Operator's wall for the upper back of a robot cell. x from the cell's centre, z from the floor; outer face at y 1,200.

It closes the gap between side skins with inner faces at x ±768, from the door's top edge at z 1,198 to the roof at z 2,442. Screws come through the skins: M5 at y 1,178, z 1,260, 1,820 and 2,380.

It carries:
- touch panel, 4.2 kg, VESA 100, at x 0, z 1,600, with its cable behind;
- stop button and isolator, 22 mm with notch, at x ∓260, z 1,450;
- machine socket at x −420, z 1,300: body 34 × 64, two M4 84 apart;
- pendant socket at x −560, z 1,300: body 23 mm, M3 on a 26 mm square;
- pendant cradle at x −560, z 1,720: two M4 100 apart;
- welded on behind: an M6 earth stud at x 430, z 1,450, and a tie bar for the cables at z 1,290, from x −344 to 344.

A controller below, centred on x −300, sends its warm air out near the top. It must come off for service. 150 a year.

A single folded sheet keeps all these controls on one piece that can be wired on a bench and then hung in the cell. I take 2.5 mm DC01, laser-cut, folded and powder-coated. The earth stud and the tie bar are welded on before coating, and the stud is masked: the isolator brings 400 V to this wall, and a coated sheet gets no sure earth through its screws. The model still lacks both the stud and the tie bar. At that thickness the M4 threads for the socket get three and a half turns and the M3 ones five, so those need no nuts.

Both sides fold forward by 36 mm and stand between the skins. The wall is 1,534 mm wide, 1 mm clear on each side: at 1,536 mm, exactly the gap between them, it would not go in with powder coat and the tolerance of folding. The screws then draw the skins against it. Rivet nuts in these flanges take the screws from outside, so the wall is unscrewed without anyone reaching behind it. It runs from z 1,200 to 2,441, which leaves 2 mm over the door and 1 mm under the roof.

The panel's four screws pass through 4.5 mm holes, with a 40 mm hole for its cable. The switch holes are 22.4 mm with a notch against turning.

Eight slots of 400 × 8 mm, from z 2,150 up and above the controller, give about 250 cm² for warm air.

The part in FreeCAD (millimetres):

```python
"""Rear wall."""

import FreeCAD as App
import Part
from FreeCAD import Vector

X, Y = Vector(1, 0, 0), Vector(0, 1, 0)


def grid_of(xs, ys, zs):
    return [Vector(x, y, z) for x in xs for y in ys for z in zs]


def both(size, about=0):
    return about - size, about + size


CLEARANCE = {3: 3.4, 4: 4.5, 5: 5.5, 6: 6.6, 8: 9, 10: 11, 12: 13.5, 16: 18}
RIVET_NUT_HOLE = {5: 7.1, 6: 9.1, 8: 11.1}
HALF_W, DEPTH, TOP = 770, 1200, 2445
SKIN_T = 2
PANEL_T = 2.5
SHEET_T = 3
SKIN_X = HALF_W - SKIN_T
ROOF_Z = TOP - SHEET_T
FLOOR_Z = 148
REAR_SPLIT = 1200
CONTROLLER_AT = Vector(-300, 990, FLOOR_Z)
SCREEN_AT, STOP_AT, ISOLATOR_AT = Vector(0, DEPTH, 1600), Vector(-260, DEPTH, 1450), Vector(260, DEPTH, 1450)
MACHINE_SOCKET_AT, PENDANT_SOCKET_AT, PENDANT_AT = Vector(-420, DEPTH, 1300), Vector(-560, DEPTH, 1300), Vector(-560, DEPTH, 1720)
ROUND_SOCKET_BOLTS, ROUND_SOCKET_HOLE = grid_of(both(13), [0], both(13)), 24
CRADLE_BOLTS = grid_of(both(50), [0], [0])
SCREEN_BOLTS = grid_of(both(50), [0], both(50))  # VESA 100
SOCKET_BOLTS = grid_of([0], [0], both(42))

t, gap = PANEL_T, 1  # the gap on each side lets the coated wall in between the skins
half = SKIN_X - gap


def block(x, y, z):
    return Part.makeBox(x[1] - x[0], y[1] - y[0], z[1] - z[0], Vector(x[0], y[0], z[0]))


def holes(points, way, d):
    """Cutters through the sheet, at points on or just off its outer face."""
    depth = t + gap + 1
    return [Part.makeCylinder(d / 2, depth + 1, p - way * depth, way) for p in points]


def moved(bolts, at):
    return [at + p for p in bolts]


def window(x, z, radius):
    """A cutter through the rear face with rounded corners."""
    shape = block(x, (DEPTH - t - 1, DEPTH + 1), z)
    return shape.makeFillet(radius, [e for e in shape.Edges if e.BoundBox.YLength > 1])


def vents(z):
    """The controller's air comes in at the door and leaves under the roof."""
    return [window(both(200, CONTROLLER_AT.x), both(4, z + 30 * k), 3) for k in range(8)]


def rounded_back(shape, radius):
    """Rounds the two upright edges at the rear of a block."""
    back = shape.BoundBox.YMax
    edges = [e for e in shape.Edges if e.BoundBox.ZLength > 100 and abs(e.CenterOfMass.y - back) < 0.1]
    return shape.makeFillet(radius, edges)


# bent sheet with an inner radius of t
outer = rounded_back(block(both(half), (DEPTH - 36, DEPTH), (REAR_SPLIT, ROOF_Z - 1)), 2 * t)
inner = rounded_back(block(both(half - t), (DEPTH - 46, DEPTH - t), (REAR_SPLIT - 10, ROOF_Z + 9)), t)
part = outer.cut(inner)

cutters = []
for s in (-1, 1):  # their points lie on the skins, a gap away from the flanges
    cutters += holes(grid_of([s * SKIN_X], [DEPTH - 22], (1260, 1820, 2380)), X * s, RIVET_NUT_HOLE[5])
cutters += holes(moved(SCREEN_BOLTS, SCREEN_AT), Y, CLEARANCE[4])
cutters += holes([SCREEN_AT], Y, 40)
for at in (STOP_AT, ISOLATOR_AT):  # IEC 60947-5-1 panel hole with its notch
    hole = holes([at], Y, 22.4)[0]
    notch = block((at.x, at.x + 13), (DEPTH - t - 1, DEPTH + 1), both(1.65, at.z))
    part = part.cut(hole).cut(notch)
cutters += vents(2150)
cutters.append(window(both(18, MACHINE_SOCKET_AT.x), both(33, MACHINE_SOCKET_AT.z), 3))
cutters += holes(moved(SOCKET_BOLTS, MACHINE_SOCKET_AT), Y, 4)
cutters += holes([PENDANT_SOCKET_AT], Y, ROUND_SOCKET_HOLE)
cutters += holes(moved(ROUND_SOCKET_BOLTS, PENDANT_SOCKET_AT), Y, 3)
cutters += holes(moved(CRADLE_BOLTS, PENDANT_AT), Y, CLEARANCE[4])

result = part.cut(Part.makeCompound(cutters)).removeSplitter()
Part.show(result)
```
